We need the block that holds a syringe used as the ram of a small scissor lift. It stands on a 6 mm base, which can have a recess 1 mm deep cut to suit its footprint.

Heights are from the base's top surface, on the centre line. The syringe barrel, 14.5 mm across, lies level with its axis at 10.25 mm. Its 28 × 16.5 mm flange bears on the face toward the legs with up to 24 N. When the plunger is pulled, with 13 N at most, a 1.2 mm wire tie over the flange's wings and round the block's sides keeps the syringe in. A 5 mm guide rod, parallel to the barrel, has its axis at 21.5 mm and ends in this block. Two 5 mm pegs come up through the base to 10 mm, 10 mm behind the flange's bearing face and 14 mm either side of the centre line.

From the flange face to the end of the base there are 27 mm, and the base is 75 mm wide. The builder is a child with glue, so everything must push together.

The flange pushes 24 N at 10.25 mm above the base, a tipping moment of 246 N mm. A footprint 20 mm long and 40 mm wide spreads that to about 0.1 MPa at the glue, and the pegs and recess hold the block against sliding. It is crosscut from planed pine batten and drilled.

The barrel hole is 15 mm, so the syringe slides in with 0.5 mm of play and is steadied over 20 mm. The guide rod's hole is 5.1 mm for a glued fit. Height is 26 mm above the base, which leaves 1.95 mm of wood over that hole between its lead-ins, plus 1 mm that stands in the recess.

The peg holes go 10.5 mm above the base, half a millimetre deeper than the pegs, so that the block can seat. They clear the barrel hole by 4 mm. The thinnest place is between barrel hole and rod hole, 1.2 mm and only 0.8 mm at the lead-ins, so the drilling jig must hold both heights.

The model, in build123d:

```python
"""Cylinder block."""

from build123d import *

EASE = 0.5  # radius on the long edges of strips
BOARD = 6  # thickness of the base
DOWEL = 5
FIXED_HOLE = 5.1  # a dowel is glued in it
HOLE_MOUTH = 5.9  # lead-in of every dowel hole
PEG_HOLE = 10.5  # above the base's top; from the block's underside the hole is deeper by HOUSING
HOUSING = 1
PAD_D = 16.5
WIRE = 1.2
SKIN = WIRE / 2 + 0.05  # a tie's centre line stands so far off what it is wound on
BLOCK_L, BLOCK_W = 20, 40
BLOCK_H = 26
BLOCK_PEG_Y = 14
SLIDER_Z = BOARD + 7.1  # from the base's underside to the axis of the rod that joins the lift's sliding feet
RAM_HOLE = 15
RAM_H = SLIDER_Z - BOARD + DOWEL / 2 + SKIN  # above the base's top: a wire tie joins the plunger's thumb pad to that rod, and comes out of the pad just over it
SHOE_PLAY = 0.5  # the pad's rim runs under the guide rod, and so holds the sliding feet down
GUIDE_H = RAM_H + PAD_D / 2 + SHOE_PLAY + DOWEL / 2
SIDES = (-1, 1)  # near, far
FROM_END = (Align.MIN, Align.CENTER, Align.MIN)


def bore(at, along, d, depth, through=True, mouth=HOLE_MOUTH):
    """What a drill takes away from the point at: the hole, its lead-in at each open end, and the drill's point in a blind one."""
    r, lead = d / 2, max(mouth - d, 0) / 2
    top = [(r + lead, 0), (r, lead)] if lead else [(r, 0)]
    bottom = [(x, depth - z) for x, z in top[::-1]] + [(0, depth)] if through else [(r, depth), (0, depth + 0.3 * d)]
    with BuildPart(mode=Mode.PRIVATE) as cut:
        with BuildSketch(Plane.XZ):
            Polygon((0, 0), *top, *bottom, align=None)
        revolve(axis=Axis.Z)
    return cut.part.moved(Plane(at, z_dir=along).location)


def make_guide_block():
    with BuildPart() as block:
        with Locations((0, 0, -HOUSING)):
            Box(BLOCK_L, BLOCK_W, BLOCK_H + HOUSING, align=FROM_END)
        fillet(block.edges().filter_by(Axis.Y), EASE)
        add(bore((0, 0, GUIDE_H), (1, 0, 0), FIXED_HOLE, BLOCK_L), mode=Mode.SUBTRACT)
    return block.part


with BuildPart() as block:
    add(make_guide_block())
    add(bore((0, 0, RAM_H), (1, 0, 0), RAM_HOLE, BLOCK_L), mode=Mode.SUBTRACT)
    add([bore((BLOCK_L / 2, s * BLOCK_PEG_Y, -HOUSING), (0, 0, 1), FIXED_HOLE, PEG_HOLE + HOUSING, through=False) for s in SIDES], mode=Mode.SUBTRACT)

result = block.part
```
